The side of a bottle cradle is an open panel between a floor angle and an upper rail, and needs a diagonal to keep it square; 480 a year. The datum is the middle of the angle's upright leg, which is 70 mm high. From there the diagonal rises 1,035 mm to the rail's lower edge while running 826 mm along. The rail is 30 wide, and stands from 6 mm inside to 24 mm outside the leg's outer face. A second diagonal, 6 mm thick, crosses the other way with its outer side flush with that face. As the cradle turns, the panel takes up to 4.9 kN of shear in either sense. All joints are welded, and the cellar is damp.

If one diagonal carries the whole shear, it pulls with 4.9/cos 38.6° = 6.3 kN. A flat of 40 × 6 in S235 then sees 26 MPa. In compression so thin a bar would buckle, but the crossing one is then in tension, so the pair holds the panel both ways.

This one lies outside the other, against the outer face of the angle. Its lower end is sawn square and laps on the leg, which gives a long weld and forgives a millimetre or two of length. The rail stands in its way at the top, so there it is mitred at 38.6° and butts along the rail's edge. At 6 mm thick it stays well inside the rail's outer face.

Along its middle line it is 1,324 mm long. It is painted with the cradle.

The part in OpenSCAD (millimetres):

```openscad
// Side outer brace.

$fn = 96;

CRADLE_H = 1150;
ANGLE = 70;
ANGLE_T = 6;
BRACE_W = 40;
BRACE_RUN = 850;
GATE_RAIL = [30, 60, 3, 6];
GATE_RAIL_Z = 525;           // the two upper corner rails stand beside the crate's way out

SIDE_SPAN = GATE_RAIL_Z + (CRADLE_H - ANGLE) / 2;
SIDE_BUTTS = [0, GATE_RAIL[1] / 2];

function brace_slope(span) = atan2(BRACE_RUN, span);

// Its length, and the mitres of its two ends.
function brace_length(span, butts) = (span - butts[0] - butts[1]) / cos(brace_slope(span));
function brace_mitres(span, butts) = [for (butt = butts) butt > 0 ? brace_slope(span) : 0];

// Flat bar along z; the cuts pass through its middle line at 0 and at its length.
module mitred_bar(width, thickness, length, mitres) {
    start = width / 2 * tan(mitres[0]);
    end = width / 2 * tan(mitres[1]);
    rotate([90, 0, 0])
        linear_extrude(height = thickness, center = true)
            polygon([
                [-width / 2, -start],
                [width / 2, start],
                [width / 2, length + end],
                [-width / 2, length - end]
            ]);
}

mitred_bar(BRACE_W, ANGLE_T, brace_length(SIDE_SPAN, SIDE_BUTTS), brace_mitres(SIDE_SPAN, SIDE_BUTTS));
```
